- Encloses the point where two cabinet cables plug into a welding robot's base.
- Datum: centre of an upright machined face on the base. M5 spacers, 90 mm long, stand on it at ±77 across and ±55 high.
- A cable frame on that face is 168 mm wide, reaches 24 above and 38 below centre, and is 12 thick.
- Two upright 16 B sockets face away from the base, centred at ±43 across. Each needs a 35 × 82 opening and M4 threads at ±16, ±51.5.
- A battery board, 48 × 116 with its long side across, hangs inside at the top, centred 46 mm from the face. It is carried by a lid on the box, 76 × 156 about the same centre, with M4 screws at ±24 along and ±70 across. The board must come out upward with the box in place, and the sockets are wired the same way.
- An M5 earth stud is needed.
- Room: foot plate 74 below centre; a moving stop passes 81 above.
- Welding dust. 300 a year.

One blank of 2 mm DC01, laser-cut and bent four times, makes the panel and all four walls, so 300 a year need no tool. The side toward the base stays open.

The 90 mm spacers and the sheet set the depth at 92 mm. A width of 176 leaves 2 mm on each side of the cable frame. The height of 133, centred on the datum, stays about 8 mm above the foot plate and 15 mm under the moving stop.

A 56 × 124 hatch in the top clears the battery board by 4 mm all round and gives a hand's way to the sockets. Two millimetres of sheet would hold fewer than three M4 threads, so the socket and hatch screws get 5.4 mm holes for self-clinching nuts. A 5 mm hole takes a pressed earth stud.

The walls widen beyond the bends to meet at the corners with 0.3 mm gaps, which sealant closes against dust. Where the bends are relieved, an opening about 4 mm wide is left at each corner of the panel, and the sealant must fill it too. A bead of the same sealant closes the open rim all round. Without it dust would enter, most easily at the top, where the wall passes about 0.2 mm above the edge of the base's face instead of landing on it. The bead is laid on the rim before the box is fitted, because the 8 mm or so under the box leave no room for it afterwards, and is smoothed along the top from outside. Board and sockets are reached through the hatch, so the bead is cut, and laid anew, only when the box itself comes off.

CAD program (FreeCAD, mm):

```python
"""Connector box. The origin lies on the robot's upright turning axis, at the underside of its base, with Z up.
The brief's datum is at (-158, 0, 96.5), and the sockets face -X."""

import FreeCAD as App
import Part
from FreeCAD import Vector


def corners_of(u, v):
    return [(u, v), (-u, v), (-u, -v), (u, -v)]


CLEAR = {3: 3.4, 4: 4.5, 5: 5.5, 6: 6.6, 8: 9, 10: 11, 12: 13.5}
CLINCH_HOLE = 5.4

DUCT_FACE, BOX_BACK, BOX_HALF, BOX_LOW, BOX_HIGH = -158, -250, 88, 30, 163
BOX_MID = (BOX_LOW + BOX_HIGH) / 2
SHEET, BEND_R = 2, 2
BOX_RELIEF = 6
BOX_GAP = 0.3
DUCT_TAPS = corners_of(77, 55)
SOCKET_Y, SOCKET_HOLES, SOCKET_CUT = 43, corners_of(16, 51.5), (35, 82)  # Han 16 B panel cut-out
SOCKET_NUTS = [(y + u, v) for y in (-SOCKET_Y, SOCKET_Y) for u, v in SOCKET_HOLES]
BOX_STUD = [(-75, 0)]  # the box's own earth, masked from the powder
HATCH_X = -204
HATCH = (-28, 28, -62, 62, 4)
HATCH_NUTS = corners_of(24, 70)


def block(x0, x1, y0, y1, z0, z1):
    return Part.makeBox(x1 - x0, y1 - y0, z1 - z0, Vector(x0, y0, z0))


def rounded(plate, r):
    """Rounds the corners of a plate as thick as the sheet."""
    return plate.makeFillet(r, [e for e in plate.Edges if abs(e.Length - SHEET) < 1e-6])


def folded(half, length):
    """A sheet bent to a channel about the X axis, open at the duct."""
    def core(inset, r):
        x = BOX_BACK + inset
        s = block(x, DUCT_FACE, inset - half, half - inset, -length / 2, length / 2)
        return s.makeFillet(r, [e for e in s.Edges if abs(e.CenterOfMass.x - x) < 1e-6 and abs(e.CenterOfMass.z) < 1e-6])

    return core(0, BEND_R + SHEET).cut(core(SHEET, BEND_R))


def box_openings():
    """What the laser cuts in the connector box's panel."""
    cutters = []
    for y in (-SOCKET_Y, SOCKET_Y):
        w, h = SOCKET_CUT
        cutters.append(rounded(block(BOX_BACK, BOX_BACK + SHEET, y - w / 2, y + w / 2, BOX_MID - h / 2, BOX_MID + h / 2), 2))
    for d, spots in ((CLEAR[5], DUCT_TAPS), (CLINCH_HOLE, SOCKET_NUTS), (5, BOX_STUD)):
        for u, v in spots:
            cutters.append(Part.makeCylinder(d / 2, SHEET + 1, Vector(BOX_BACK - 0.5, u, BOX_MID + v), Vector(1, 0, 0)))
    return cutters


bend, high = BEND_R + SHEET, BOX_HIGH - BOX_LOW

# its corners, and its rim on the base, are closed with sealant
middle = Vector(0, 0, BOX_MID)
sides = folded(BOX_HALF, high - 2 * bend).translated(middle)
lids = folded(high / 2, 2 * (BOX_HALF - bend)).rotated(Vector(0, 0, 0), Vector(1, 0, 0), 90).translated(middle)

walls = []
for z in (BOX_LOW, BOX_HIGH - SHEET):  # beyond the bends the walls widen and close the corners
    walls.append(block(BOX_BACK + BOX_RELIEF, DUCT_FACE, -BOX_HALF, BOX_HALF, z, z + SHEET))
for y in (BOX_HALF, SHEET - BOX_HALF):
    walls.append(block(BOX_BACK + BOX_RELIEF, DUCT_FACE, y - SHEET, y, BOX_LOW + SHEET + BOX_GAP, BOX_HIGH - SHEET - BOX_GAP))
box = sides.multiFuse([lids] + walls).removeSplitter()

cutters = box_openings()
u0, u1, v0, v1, r = HATCH
cutters.append(rounded(block(HATCH_X + u0, HATCH_X + u1, v0, v1, BOX_HIGH - SHEET, BOX_HIGH), r))
for u, v in HATCH_NUTS:
    cutters.append(Part.makeCylinder(CLINCH_HOLE / 2, SHEET + 1, Vector(HATCH_X + u, v, BOX_HIGH - SHEET - 0.5)))

result = box.cut(cutters).removeSplitter()
Part.show(result)
```
